The encoder of a small servo motor sits in a room at the rear of its housing; this cover shuts that room against dust and oil mist, yet must come out for service although nothing can hook behind it. With the recess floor and the motor's axis as datum, the recess is 33 mm in bore and 2.6 mm deep, the cover ends flush with its mouth, and two posts, 4.6 mm wide at the root and 4.2 mm at the top, which is level with the floor, carry M2 threads opposite each other on a 26 mm circle. A connector 15.5 mm long rises 1.1 mm above the floor, from the axis to 5.3 mm on one side, its long side 30° off the line of the threads; the room reaches about 95 °C, only handling loads the cover, and 50,000 are needed a year.

The cover needs a tight rim, a hollow over the connector and a way out. At this volume I die cast it in A380 and turn the rim.

- **Seal:** a 31 x 1 mm O-ring lies in a groove of 31.4 mm floor diameter. In the 33 mm bore that leaves 0.8 mm, a squeeze of a fifth. The rim itself has 0.04 mm of play all round.
- **Hollow:** it is 1.3 mm deep, which clears the connector by 0.2 mm and leaves a 1.3 mm wall. Its sides lean by 10° for the die.
- **Screws:** the metal stays 2.6 mm thick round both holes, so the cover bears on the posts and the countersunk heads end flush. Both holes lie inside the O-ring, which can't seal them, so the heads are set in sealant, afresh after each service.
- **Removal:** the holes are tapped M3. The M2 screws pass through, and two M3 screws, turned in against the posts, jack the cover out of the O-ring's grip.

The part in FreeCAD (millimetres):

```python
"""Encoder cover."""

import math
import FreeCAD as App
import Part
from FreeCAD import Vector

SLIP = 0.04
M3 = 3
SCREW_R = 13  # radius of the circle of the cover's screws
COVER_ANGLES = (150, 330)
POST_D = 4.6
COUNTERSINK_D = 4.5
COVER_D, COVER_T, COVER_WALL, SEAL_GROOVE_D, SEAL_GROOVE_W = 33, 2.6, 1.3, 31.4, 1.2
DISH_R = 14.6
DISH_FILLET = 1
DISH_TAPER = 10
UP = Vector(0, 0, 1)
DOWN = Vector(0, 0, -1)


def polar(radius, angle):
    return radius * math.cos(math.radians(angle)), radius * math.sin(math.radians(angle))


def spots(radius, angles, z=0):
    return [Vector(*polar(radius, a), z) for a in angles]


def half_section(*points):
    """A closed profile of (radius, z) points, to be revolved about z."""
    corners = [Vector(r, 0, z) for r, z in points]
    return Part.Face(Part.makePolygon(corners + corners[:1]))


def dish_outline(inset, z):
    """The dish's outline around the two screw posts, drawn in by inset."""
    dish_r = DISH_R - inset
    post_r = (POST_D + 0.6) / 2 + inset
    fillet_r = DISH_FILLET - inset
    # centre of the fillet between a post's side and the dish's wall
    cy = post_r + fillet_r
    cx = math.sqrt((dish_r - fillet_r) ** 2 - cy ** 2)
    phi = math.degrees(math.atan2(cy, cx))
    dx, dy = polar(fillet_r, (90 - phi) / 2)

    edges = []
    for angle in COVER_ANGLES:
        turn = App.Rotation(UP, angle)

        def at(x, y):
            return turn.multVec(Vector(x, y, z))

        wall_start = at(*polar(dish_r, -phi))
        wall_end = at(*polar(dish_r, phi))
        edges += [
            Part.Arc(wall_start, at(cx + dx, -cy + dy), at(cx, -post_r)).toShape(),
            Part.LineSegment(at(cx, -post_r), at(SCREW_R, -post_r)).toShape(),
            Part.Arc(at(SCREW_R, -post_r), at(SCREW_R - post_r, 0), at(SCREW_R, post_r)).toShape(),
            Part.LineSegment(at(SCREW_R, post_r), at(cx, post_r)).toShape(),
            Part.Arc(at(cx, post_r), at(cx + dx, cy - dy), wall_end).toShape(),
            Part.Arc(wall_end, at(0, dish_r), at(*polar(dish_r, 180 - phi))).toShape(),
        ]
    return Part.Wire(edges)


rim, root, land = (COVER_D - 2 * SLIP) / 2, SEAL_GROOVE_D / 2, (COVER_T - SEAL_GROOVE_W) / 2
cover = half_section(
    (0, 0), (rim - 0.1, 0), (rim, 0.1), (rim, land), (root, land),
    (root, COVER_T - land), (rim, COVER_T - land), (rim, COVER_T), (0, COVER_T),
).revolve(Vector(0, 0, 0), UP, 360)

depth = COVER_T - COVER_WALL
dish = Part.makeLoft(
    [dish_outline(0, 0), dish_outline(depth * math.tan(math.radians(DISH_TAPER)), depth)],
    True,
    True,
)
cover = cover.cut(dish)

for spot in spots(SCREW_R, COVER_ANGLES, COVER_T):  # tapped M3: the M2 screws pass, and two M3 screws jack the cover out of its O-ring's grip
    cover = cover.cut(Part.makeCylinder(M3 / 2, COVER_T, spot, DOWN))
    # a 90 degree countersink is as deep as it is wider than the hole
    cover = cover.cut(Part.makeCone(COUNTERSINK_D / 2, M3 / 2, (COUNTERSINK_D - M3) / 2, spot, DOWN))

result = cover
Part.show(result)
```
